An antenna mast stands on a drone's formed plastic canopy, which is only 1.5 mm thick there. Its 30 mm foot rests on top; an M12 stud, 11 mm long, passes through and is drawn tight from below by a 6 mm nut on a wave washer, 24 mm across. Something must back the canopy from inside, so that knocks on the mast don't bend the sheet round the nut. The flat ceiling there is 29.7 mm across. A 3 mm dowel, 10 mm from the stud's axis, reaches 2.8 mm below the mast's foot, and a compass sits on top of the mast. Fifty a year.

The canopy should be gripped between two faces of nearly equal size, so I fill the ceiling with a 29 mm disc. It then bears 2.5 mm further out all round than the wave washer would, right up to the seat's wall.

The stud sets the thickness: 11 mm less 1.5 mm of canopy and 6 mm of nut leaves 3.5 mm for disc and wave washer. With a 2 mm disc, 1.5 mm remains for the flattened washer, so the nut gets its full thread. The disc is also thick enough to swallow the dowel, which comes 1.3 mm through the canopy, so the dowel can't lift the wave washer.

Laser-cut 7075 sheet does it without a tool, and aluminium doesn't disturb the compass. The holes are loose, 12.5 mm for the stud and 3.4 mm for the dowel, because the canopy and the mast do the locating.

CAD program (FreeCAD, mm):

```python
"""Mast washer. Backs the canopy out to the wall of the mast's seat."""

import FreeCAD as App
import Part
from FreeCAD import Vector

PLATE_T = 2
DOWEL_D = 3
MAST_FOOT = 30
MAST_THREAD = 12
MAST_PIN_Y = -10


def round_holes(shape, *groups):
    """Cuts groups of (diameter, places) out of the plate."""
    for d, places in groups:
        for x, y in places:
            shape = shape.cut(Part.makeCylinder(d / 2, PLATE_T + 2, Vector(x, y, -1)))
    return shape


washer = Part.makeCylinder(MAST_FOOT / 2 - 0.5, PLATE_T)
washer = round_holes(washer, (MAST_THREAD + 0.5, [(0, 0)]), (DOWEL_D + 0.4, [(0, -MAST_PIN_Y)]))

result = washer
Part.show(result)
```
